Four 3 mm leads run down inside a wrapper's mast, beside a moving chain. They need a guard that keeps them off it.

Heights are from the floor, sideways sizes from the mast's middle, depths from the inside of its front wall.
- The mast is 92 mm wide inside, with a 4 mm steel front wall that may be drilled. Above 1,968 mm a cap narrows it to 41.8 mm each side.
- The chain fills 9 mm each side of the middle, from 14 mm deep.
- The beacon's lead enters at the top, under a cap plate at 2,036 mm.
- Other leads come in at 1,945 and 1,225 mm through the far side wall, and at 1,362 mm through the front wall, 15 mm beyond the middle.
- All leave through an opening whose upper edge is at 195 mm.

It carries only the leads, but shakes with the drive. The inside can't be reached once the mast is closed. Quantity: 150 a year.

A stock rectangular tube closes the leads in on all sides, so inside it none can swing into the chain. I use 25 x 15 x 2 mm aluminium 6063, sawn to 1,765 mm, drilled, and deburred inside and out because the leads rub on its edges; it weighs about 0.7 kg. Its 21 x 11 mm bore takes four 3 mm leads with room to pull them through.

Centred 28 mm from the middle, it ends 6.5 mm short of the chain's space and 1.3 mm short of the cap's leg. At 29 mm it would have only 0.3 mm at the cap, which folded sheet doesn't hold, so the cap might jam on it. I ask the mast's designer to move the five rivet holes in the front wall from 29 to 28 mm. It runs from 240 to 2,005 mm, which leaves 45 mm below and 31 mm above for the leads to bend.

Five 4.1 mm holes in the front wall take blind rivets, set from outside the mast. Three larger holes let the other leads in: 16 mm at 1,362 mm in the front face, and 10 mm at 1,225 and 12 mm at 1,895 mm in the rear face.

The lead at 1,362 mm goes straight through the mast's front wall into the duct. From a hole 15 mm beyond the middle it would first cross 30.5 mm in front of the chain, and a little slack would let the chain catch it. So I also ask the mast's designer to move that lead's 12 mm hole 43 mm sideways at the same height, into line with the rivets. The duct's 16 mm hole leaves 2 mm all round it. Outside the mast, the lead then lies along 43 mm more of the wall, where no moving part touches it.

CAD program (FreeCAD, mm):

```python
"""Cable duct.

Z = 0 is its lower end, 240 mm above the floor, and X = Y = 0 is the middle of its section.
+X points to the mast's middle, and -Y to the mast's front wall.
"""

import FreeCAD as App
import Part
from FreeCAD import Vector

BACK = Vector(0, 1, 0)
NOSE = Vector(0, -1, 0)
DUCT = (25, 15)
DUCT_WALL = 2
DUCT_Z = (240, 2005)
DUCT_RIVET_Z = (1987, 1380, 1298, 730, 270)
SENSOR_LEAD = (-28, 1362)
LIFT_RANGE = (-90, 1320)
INNER_Z = (330, 620)
LIFT_DRAG_Y = 41
LIFT_DRAG_R = 28
LIFT_DRAG_MOVING_Z = 560
LIFT_DRAG_FIXED_Z = LIFT_DRAG_MOVING_Z + sum(LIFT_RANGE) / 2
SAFETY_LEAD = (LIFT_DRAG_Y - LIFT_DRAG_R, LIFT_DRAG_FIXED_Z + 50)


def plain(d, points, along, depth):
    return [Part.makeCylinder(d / 2, depth, Vector(*p), along) for p in points]


LIMIT_Z = (INNER_Z[0] + LIFT_RANGE[0] + 5, INNER_Z[1] + LIFT_RANGE[1] - 5)
LIMIT_LEAD = (8, LIMIT_Z[1] + 10)
DUCT_LEAD_Z = (SENSOR_LEAD[1], LIMIT_LEAD[1] - 50)
DUCT_HOLES = plain(4.1, [(0, -DUCT[1] / 2, z - DUCT_Z[0]) for z in DUCT_RIVET_Z], BACK, DUCT_WALL)
# The first is in line with the rivets, so that its lead comes straight through the mast's front wall
DUCT_HOLES += plain(16, [(0, -DUCT[1] / 2, DUCT_LEAD_Z[0] - DUCT_Z[0])], BACK, DUCT_WALL)
DUCT_HOLES += plain(12, [(-3, DUCT[1] / 2, DUCT_LEAD_Z[1] - DUCT_Z[0])], NOSE, DUCT_WALL)
DUCT_HOLES += plain(10, [(-5, DUCT[1] / 2, SAFETY_LEAD[1] - DUCT_Z[0])], NOSE, DUCT_WALL)

length = DUCT_Z[1] - DUCT_Z[0]
inner = (DUCT[0] - 2 * DUCT_WALL, DUCT[1] - 2 * DUCT_WALL)
duct = Part.makeBox(DUCT[0], DUCT[1], length, Vector(-DUCT[0] / 2, -DUCT[1] / 2, 0))
duct = duct.cut(Part.makeBox(inner[0], inner[1], length, Vector(-inner[0] / 2, -inner[1] / 2, 0)))
duct = duct.cut(DUCT_HOLES).removeSplitter()

result = duct
Part.show(result)
```
